Where a robot's lines pass its turning waist, they must twist only between two fixed points. This part grips them at each point.

- It sits on a flat metal seat with a 76 mm opening, in a collar that is screwed down. The collar's room is a cone, 92 mm across at the seat and 82 mm at 14 mm above it; the opening over that is 76 mm.
- Lines, by diameter, with x and y from the collar's axis:
  - 12 mm: (-27, 0), (6, -25), (6, 25)
  - 10 mm: (0, 6)
  - 8 mm: (-12, -6), (0, -6), (12, -6)
  - 7 mm: (-25, 13), (19, -20), (19, 20), (-12, 6)
  - 6 mm: (-25, -13), (-7, -23), (-7, 23), (12, 6)
- The lines carry their plugs already when they are laid in.
- The twist is 165° each way. Grease and oil may reach the part.
- 600 a year.

One screwed collar has to squeeze fifteen lines of five sizes at once. A soft cone does that: as the collar comes down, it presses inward on every line.

NBR stands grease and oil. The cone is moulded, in a two-part mould that parts at the wide end, so the taper draws freely; its short straight foot needs no draft in soft rubber.

It is 90 mm across at the foot, straight for 7 mm, and then tapers to 85 mm at the head; over the taper it is 3 mm wider than the collar's room. Its height is the room's 14 mm. Each hole is 0.5 mm smaller than its line, so that thin lines are held as well as thick ones. The thinnest web, between the 10 mm line and the 8 mm line under it, is 3.5 mm.

A taper right down to the seat would be 95 mm across there. Its rim would stand out 1.5 mm all round under the collar's flat underside, which would nip it over the last 4.2 mm of its way down and so not seat on metal. That is why the foot is straight. The lines take 93 mm² more than their holes, so they spread the foot by up to 0.7 mm, to 90.7 mm. The collar's 92 mm mouth still passes it, with 1.3 mm left for the mould's tolerance and the rubber's bulge.

The plugs don't pass the holes. The fitter slits the rubber to each hole and lays the lines in from the side.

The part in CadQuery (millimetres):

```python
"""Harness clamp."""

import cadquery as cq

LANES = [[(-27, 0), (-25, -13), (-25, 13)], [(6, -25), (-7, -23), (19, -20)], [(6, 25), (-7, 23), (19, 20)], [(0, 6), (12, 6), (-12, 6), (-12, -6), (0, -6), (12, -6)]]
STRANDS = [(12, 6, 7)] * 3 + [(10, 6, 7, 8, 8, 8)]
CLAMP_CONE, CLAMP_HEIGHT, CLAMP_SQUEEZE, CLAMP_GRIP = (92, 82), 14, 3, 0.5  # the room in the collar; over its foot the rubber is so much wider, and its holes are so much narrower than the lines
CLAMP_FOOT = 90  # straight, and narrower than the collar's mouth also with the lines in, so that the collar seats on metal

wide, head = ((d + CLAMP_SQUEEZE) / 2 for d in CLAMP_CONE)  # of the taper, if it ran down to the seat
foot = CLAMP_FOOT / 2
foot_top = CLAMP_HEIGHT * (wide - foot) / (wide - head)  # where the foot meets the taper
clamp = (
    cq.Workplane("XZ")
    .polyline([(0, 0), (foot, 0), (foot, foot_top), (head, CLAMP_HEIGHT), (0, CLAMP_HEIGHT)])
    .close()
    .revolve(360, (0, 0, 0), (0, 1, 0))
)
for lane, d in zip(sum(LANES, []), sum(STRANDS, ())):
    clamp = clamp.faces(">Z").workplane(origin=(0, 0, 0)).pushPoints([lane]).hole(d - CLAMP_GRIP)

result = clamp
```
